Two battery packs, each 190 × 60 × 76 mm and 1.95 kg, lie side by side on the foam floor of an aircraft, and a tray between them and the foam must anchor their straps. From the tray's centre, the packs' middles are 30.25 mm to either side, and two straps, 20 × 1.5 mm, pass round both packs and under the tray at 78 mm ahead and 4 mm behind. The fuselage is 152 to 160 mm wide inside along the tray, and its floor has a recess of 208.2 × 136.2 mm for it. The ribs under the tray lie 104 to 93 mm and 48 to 40 mm ahead of its centre, and 8 to 16 mm and 100 to 104 mm behind. A 2 g manoeuvre may pull the packs upwards with 77 N, and the yearly need is 400.

The foam floor is pocketed between ribs, so the tray has to spread the packs' weight over these as well as the straps' pull. A flat 1.5 mm polycarbonate sheet does that once the foam rib at its middle slots has been widened as told below. It is cut with a steel-rule die in one stroke and bonded to the floor.

It measures 208 × 136 mm. The strap slots are 24 × 5 mm and centred 61 mm from the middle, where the straps run down the packs' outer sides; 4.5 mm of sheet remains outside them. A third pair of slots lies 78 mm behind the centre.

Eight long slots and three windows take out about 14 g. Some 2,700 mm² of the sheet lies on the ribs, so 77 N shared evenly would load the bond with only 0.03 MPa. On the present ribs it is not shared so, and the tray does not hold the packs safely at 2 g: the rear strap, close to their middle, takes 77 × 78 / 82 = 73 N, and its channel in the foam cuts away the rib beneath it. The sheet is left to span 140 mm there and, even with both ends held fast, would bow up by some 10 mm and prise at the bond. The fuselage's designer is therefore asked to widen that rib by 8 mm rearwards, to 24 mm behind the centre, and no tray is bonded in before that is done. The sheet then lies on it behind the channel, the span falls to 56 mm and the bow to about 0.5 mm, and the rib's bond carries about 0.1 MPa. The slots stay where they are: clear of the rib in front, they would put both straps ahead of the packs' middle, and the packs' tails could lift. Corners of 10 mm suit the recess in the foam and a bent die rule.

The part in build123d (millimetres):

```python
"""Battery tray."""

from build123d import *

PLATE = 1.5
TRAY = (208, 136)
STRAP_SLOTS = (-78, 4, 78)
STRAP = (20, 1.5)
PACK = (190, 60, 76)
PACK_Y = 30.25


def rects(width, height, centres=((0, 0),), radius=0):
    with BuildSketch() as sketch:
        with Locations(*centres):
            RectangleRounded(width, height, radius) if radius else Rectangle(width, height)
    return sketch.sketch


def across(axis, at):
    """The sketch plane across an axis; sketches read (Y, Z), (X, Z) or (X, Y)."""
    return {"X": Plane.YZ.offset(at), "Y": Plane.XZ.offset(-at), "Z": Plane.XY.offset(at)}[axis]


def pad(sketch, axis, start, end, taper=0, at=Location(), mode=Mode.ADD):
    """Extrudes a sketch along an axis of the frame at."""
    forward = (end > start) != (axis == "Y")
    faces = [at * across(axis, start).location * (face if (face.normal_at().Z > 0) == forward else -face) for face in sketch.faces()]
    extrude(faces, abs(end - start), taper=taper, mode=mode)


def cut(sketch, axis, start, end, taper=0, at=Location()):
    pad(sketch, axis, start, end, taper, at, Mode.SUBTRACT)


SIDES = (1, -1)

strap_y = PACK_Y + PACK[1] / 2 + STRAP[1] / 2
with BuildPart() as plate:
    pad(rects(*TRAY, radius=10), "Z", 0, PLATE)
    cut(rects(STRAP[0] + 4, 5, [(x, s * strap_y) for x in STRAP_SLOTS for s in SIDES], 2), "Z", 0, PLATE)
    cut(rects(78, 8, [(x, y) for x in (-48, 48) for y in (-46, -30, 30, 46)], 3.5), "Z", 0, PLATE)
    cut(rects(44, 24, [(x, 0) for x in (-62, 0, 62)], 8), "Z", 0, PLATE)

result = plate.part
```
